When a child holds the legs of a walking toy, its last gear must slip on the crankshaft at between 0.05 and 0.14 N m and take up the drive again by itself. This part turns with the shaft and is what the gear drives. Datum is the gear's face, with distances counted away from the gear. A spring presses the gear toward this part with 10 N, rising 1.7 N per mm, and a matching form up to 0.9 mm deep may be moulded in the gear's face within a 15.5 mm circle. The 4 mm shaft has a flat, 1.2 mm from its axis, that begins at the datum. The gear is acetal. The gearbox wall, of ABS, lies from 1.8 to 3.4 mm with a 7.1 mm bore, in which this end of the shaft needs its bearing. A crank is pressed on from outside and must stop at 3.7 mm. It turns at 76 rpm. 100,000 a year.

Smooth friction faces would need far more than 10 N, so the plate drives through ridges with 45 degree flanks, which ride out of grooves in the gear. Six of them, 0.8 mm high, lie between 4.6 and 7.1 mm radius. The slip torque is F × r × (1 + µ) / (1 − µ). With 10 N and 5.85 mm this gives 0.07 N m greased (µ 0.1) and 0.11 N m dry (µ 0.3). At the top of the ridges the spring has risen to 11.4 N and the dry figure to 0.12 N m, still inside the window. But the gear is acetal too, and dry acetal can reach µ 0.4 on itself: that makes 0.16 N m, past the window. So ridges and grooves must be greased at assembly, with a silicone grease that doesn't attack the ABS wall.

The 15 mm disc is 1.6 mm thick and clears the wall by 0.2 mm. Behind it a 7 mm hub runs in the wall's bore as the shaft's bearing. It ends at 3.7 mm, just outside the wall, and so also sets the crank.

The bore is 0.04 mm under the shaft and has a matching flat, so torque doesn't depend on the press fit alone. Where the shaft's flat ends, the plate stops, right at the gear's face.

Acetal slides well on the ABS wall and, once greased, on the acetal gear, and all these forms draw from a simple two-part mould.

The model, in CadQuery:

```python
"""Clutch plate."""

import math
import cadquery as cq

WALL = 1.6
PRESS = 0.04
LEAD_IN = 0.5
OUTPUT_X = -7.2
CASE_HALF = 10.6
CRANKSHAFT_D = 4
CRANKSHAFT_FLAT = 1.2
CRANK_SEAT = CASE_HALF + 0.3
CLUTCH_D, CLUTCH_HUB_D, CLUTCH_TEETH, CLUTCH_RISE, CLUTCH_FLANK = 15, 7, 6, 0.8, 45


def tan(degrees):
    return math.tan(math.radians(degrees))


def clutch_teeth():
    """Ridges with sloping flanks: they ride out of their grooves when the legs are held."""
    foot = 0.5 + (CLUTCH_RISE + 0.2) / tan(CLUTCH_FLANK)
    ridge = (
        cq.Workplane("YZ")
        .workplane(offset=4.6)
        .polyline([(-foot, -0.2), (foot, -0.2), (0.5, CLUTCH_RISE), (-0.5, CLUTCH_RISE)])
        .close()
        .extrude(CLUTCH_D / 2 - 0.4 - 4.6)
    )
    return [ridge.rotate((0, 0, 0), (0, 0, 1), 360 * k / CLUTCH_TEETH) for k in range(CLUTCH_TEETH)]


def keyed_bore(mouth, end):
    """Cutter of the bore that is pressed on the crankshaft: its flat lies toward +Y, and its mouth has a lead-in."""
    r, flat, way = (CRANKSHAFT_D - PRESS) / 2, CRANKSHAFT_FLAT - PRESS / 2, math.copysign(1, end - mouth)
    out, lead = mouth - way * LEAD_IN, mouth + way * LEAD_IN
    bore = (
        cq.Workplane("XZ")
        .polyline([(0, out), (r + LEAD_IN, out), (r, lead), (r, end), (0, end)])
        .close()
        .revolve(360, (0, 0), (0, 1))
    )
    key = (
        cq.Workplane("YZ")
        .polyline([(flat + LEAD_IN, out), (flat, lead), (flat, end), (5, end), (5, out)])
        .close()
        .extrude(5, both=True)
    )
    return bore.cut(key)


def make_clutch_plate():
    """Z = 0 is the gear's face and Z points toward the gear, so the brief's distances run along -Z.
    The plate stops where the shaft's flat ends; its hub is the journal in the gearbox wall, and the stop of the crank."""
    end = -CRANK_SEAT - OUTPUT_X
    clutch = (
        cq.Workplane("XY")
        .circle(CLUTCH_D / 2)
        .extrude(-WALL)
        .faces("<Z")
        .workplane()
        .circle(CLUTCH_HUB_D / 2)
        .extrude(-WALL - end)
        .faces("<Z")
        .edges()
        .chamfer(0.3)
    )
    for tooth in clutch_teeth():
        clutch = clutch.union(tooth)
    return clutch.cut(keyed_bore(0, end - 1))


result = make_clutch_plate()
```
